Here is the rail of a short hand slide that shifts a welding torch 20 mm along a pipe. The block round it stays still and the rail moves forward.

Take the block's middle, with the slide fully back, as datum. The block is 50 mm long. Its slot fits a 60° dovetail, 29 mm wide at the top and 8.5 mm high, with a gib on one side. In the block sit a pinion at the datum, gib springs up to 7.5 mm either side, and a lock screw 15 mm in front. All must stay on the rail over the whole travel.

A rack 7 mm wide goes on the rail, 5 mm off centre, its underside 6.5 mm above the foot, with an M2 screw 4 mm from each end. A 3 mm stop pin hangs from the block 7 mm in front and 7 mm off centre on the other side, down to 6.3 mm above the foot. Two M4 screws enter the foot 1.5 mm off centre on that same side, 7 mm in front and 9.5 mm behind. The lock presses with 500 N. Sixty a year.

Length comes from the travel. As the rail goes forward by 20 mm, the rearmost spring ends up over a point 27.5 mm behind the datum, so the rail runs from 29 mm behind to 25 mm in front: 54 mm.

The rack lies in a groove 7.1 mm wide and 2 mm deep, which keeps it straight. The groove is open at both ends, so the two small screws hold the rack down and also against the pinion's push along the rail. On the other side a closed groove, 3.2 mm wide and 23 mm long, takes the stop pin. Its ends give exactly 20 mm of travel, and its floor clears the pin by 0.4 mm. The M4 threads go right through between the two grooves.

A 0.5 mm land at the top edge keeps the dovetail from ending in a knife edge. The rail is milled from 6061 bar. Both flanks are cut from one zero, so that they are parallel and the slide runs evenly.

CAD program (CadQuery, mm):

```python
"""Cross rail."""

from math import radians, tan
import cadquery as cq

RAIL_W = 29
RAIL_H = 8.5
RAIL_LAND = 0.5
DOVETAIL = 60
RACK_Y = 5
RACK_W = 7
RACK_SEAT = 6.5
RACK_SCREW_INSET = 4
STOP_AT = (7, -7)
STOP_GROOVE_W = 3.2
STOP_GROOVE_DEPTH = 2.6
SCREW_LINE = -1.5
CROSS_TRAVEL = 20
CROSS_RAIL = dict(span=(-29, 25), travel=(-CROSS_TRAVEL, 0), screws=(7, -9.5))


def flank(z):
    """Half the rail's width at a height."""
    return RAIL_W / 2 - (RAIL_H - RAIL_LAND - z) / tan(radians(DOVETAIL))


def rack_screws(rail):
    return [(rail["span"][0] + RACK_SCREW_INSET, RACK_Y), (rail["span"][1] - RACK_SCREW_INSET, RACK_Y)]


def rail_body(rail):
    start, end = rail["span"]
    low, high = rail["travel"]
    side = [(flank(0), 0), (RAIL_W / 2, RAIL_H - RAIL_LAND), (RAIL_W / 2, RAIL_H)]
    top = cq.Workplane("XY", origin=(0, 0, RAIL_H))
    return (
        cq.Workplane("YZ", origin=(start, 0, 0))
        .polyline(side + [(-y, z) for y, z in side[::-1]])
        .close()
        .extrude(end - start)
        .copyWorkplane(top)
        .pushPoints([((start + end) / 2, RACK_Y)])
        .rect(end - start, RACK_W + 0.1)
        .cutBlind(RACK_SEAT - RAIL_H)
        # its ends stop the slide
        .pushPoints([(STOP_AT[0] + (low + high) / 2, STOP_AT[1])])
        .slot2D(high - low + 3, STOP_GROOVE_W)
        .cutBlind(-STOP_GROOVE_DEPTH)
        .pushPoints([(x, SCREW_LINE) for x in rail["screws"]])
        .hole(4)
        .pushPoints(rack_screws(rail))
        .hole(2)
    )


result = rail_body(CROSS_RAIL)
```
